Between the crimped centre pin of a coaxial plug and the metal tube behind it goes a small insulating piece, fitted by the technician once the pin is on its cable. From the rear face of the pin's 2.7 mm collar, a crimp barrel up to 1.25 mm across runs back 2.5 mm, followed by the cable's 1.5 mm core. The tube, 2.75 mm outside and 1.7 mm bore, its front edge bevelled to leave a face 2.45 mm across, starts 3.5 mm behind the collar. The piece must pass a push of 20 N from tube to collar, so that the cable carries none. All of it then lies in a 2.8 mm bore, which is earthed metal from 0.8 mm behind the collar, the barrel being live at 750 V rms in the test, at -65 to +165 °C. It has to stay on the cable by itself until it is pushed in; we need 200,000 a year.

If this were a closed ring it would have to wait on the core while the pin was crimped, in the way of the die. A slit lets it go on from the side afterwards.

The slit is 1.3 wide: it passes the 1.25 barrel, and springs 0.2 open over the 1.5 core, which then keeps the piece on. PTFE takes that strain once, with a slight set, and stands the temperature.

It is 3.5 long, 2.6 outside and 1.6 bore, so it slides in the 2.8 bore and bears on both collar and tube. Beside the slit about 2.6 mm² is left, so 20 N gives 8 MPa, and 10 MPa on the 1.9 mm² that meets the tube's bevelled end, for a moment only.

The slit is also a weak spot for voltage. There 0.78 mm of air lies between barrel and bore, stressed to 2.1 kV/mm at the test's peak, against about 3 for air. I cut the pieces from extruded tube and mill the slit.

The model, in CadQuery:

```python
"""Spacer."""

import cadquery as cq

SPACER_D, SPACER_BORE, SPACER_L = 2.6, 1.6, 3.5  # insulates the crimp barrel from the earthed bore and the tube
SPACER_SLIT = 1.3  # it goes on from the side after the pin is crimped: passes the barrel and clips over the core

slit = (
    cq.Workplane("XY")
    .rect(SPACER_D, SPACER_SLIT)
    .extrude(-SPACER_L)
    .translate((SPACER_D / 2, 0, 0))
)

spacer = (
    cq.Workplane("XY")
    .circle(SPACER_D / 2)
    .circle(SPACER_BORE / 2)
    .extrude(-SPACER_L)
    .cut(slit)
)

result = spacer
```
